- The job: hold up the front edge of a switch's sliding cover, out of sight behind the front panel.
- Datum: centre of the case's underside; x across, y forward, z up.
- It is welded to the underside of the panel's top flange: z 43, flat from y 97 to 108.
- The cover's tongue is 1.0 thick and 430 wide, and ends at y 107. It needs 0.4 of play under the flange. It comes from behind, tilted by hand.
- Notches in the tongue, open to the front, 17 wide and 8 deep, at x 0, ±84, ±168.
- Load: 25 N down, spread over the middle 200 mm.
- Light pipes below reach z 37; the base's ears start at x ±217.6.
- 30,000 a year.

The tongue and its play need 1.4 mm under the flange, yet the ledge must be welded to that flange. Five pads solve this: they are raised 1.4 mm from the strip and pass through the tongue's notches. Each has a flat top of 12 x 5 mm for a spot weld. Its sloping sides spread to 14.8 x 7.8 mm at the foot, which still clears the notch.

The strip is 1.0 mm galvanised steel, 420 mm long, made in a small progressive die. Between pads 84 mm apart the load is 0.125 N/mm, so the bending moment is 0.125 x 84² / 8 = 110 N mm. On a flat 10.5 mm wide that is 110 / 1.75 = 63 MPa, well within mild steel.

The rear 3 mm is bent down by 30 degrees. It leads the tilted tongue into the gap, and its lowest edge stays about 2 mm above the light pipes.

The model, in CadQuery:

```python
"""Cover ledge."""

from math import cos, radians, sin, tan
import cadquery as cq

DEPTH = 220
SHEET = 1
BEND_R = 1
LAP = 0.4
CORNER = SHEET + BEND_R
FRONT = DEPTH / 2
RETURN = 13  # depth of the panel's flanges
SEAM_Y = FRONT - RETURN
JOGGLE = 30
TONGUE_END = FRONT - 3
LEDGE_L, LEDGE_Y, LEDGE_LIP = 420, (SEAM_Y + 0.5, FRONT - CORNER), 3  # it carries the cover's tongue
LEDGE_PITCH = 84
WELD_PAD = (12, 5, 2)
WELD_PADS = [(k * LEDGE_PITCH, TONGUE_END - WELD_PAD[1] / 2 - SHEET - LAP) for k in range(-2, 3)]


def ledge_path():
    """Middle line of the ledge, from its lead-in forward; z = 0 is its underside."""
    m = SHEET / 2
    return [(LEDGE_Y[0] - LEDGE_LIP * cos(radians(JOGGLE)), m - LEDGE_LIP * sin(radians(JOGGLE))), (LEDGE_Y[0], m), (LEDGE_Y[1], m)]


# Bent sheet
start, bend, end = ledge_path()
m = SHEET / 2
dy, dz = m * sin(radians(JOGGLE)), m * cos(radians(JOGGLE))
miter = m * tan(radians(JOGGLE / 2))
under = (bend[0] + miter, 0)
top = (bend[0] - miter, SHEET)

ledge = (
    cq.Workplane("YZ")
    .workplane(offset=-LEDGE_L / 2)
    .polyline([
        (start[0] + dy, start[1] - dz),
        under,
        (end[0], 0),
        (end[0], SHEET),
        top,
        (start[0] - dy, start[1] + dz),
    ])
    .close()
    .extrude(LEDGE_L)
)
ledge = ledge.edges("|X").edges(cq.selectors.NearestToPointSelector((0, *top))).fillet(BEND_R + SHEET)
ledge = ledge.edges("|X").edges(cq.selectors.NearestToPointSelector((0, *under))).fillet(BEND_R)

# Weld pads, pressed up from the underside
(length, width, r), h = WELD_PAD, SHEET + LAP
outline = cq.Sketch().rect(length + 2 * h, width + 2 * h).vertices().fillet(r + h)
pad = cq.Workplane("XY").placeSketch(outline).extrude(h, taper=45).val()
pads = cq.Workplane("XY").pushPoints(WELD_PADS).eachpoint(lambda loc: pad.moved(loc))

result = ledge.union(pads.translate((0, 0, SHEET))).cut(pads)
```
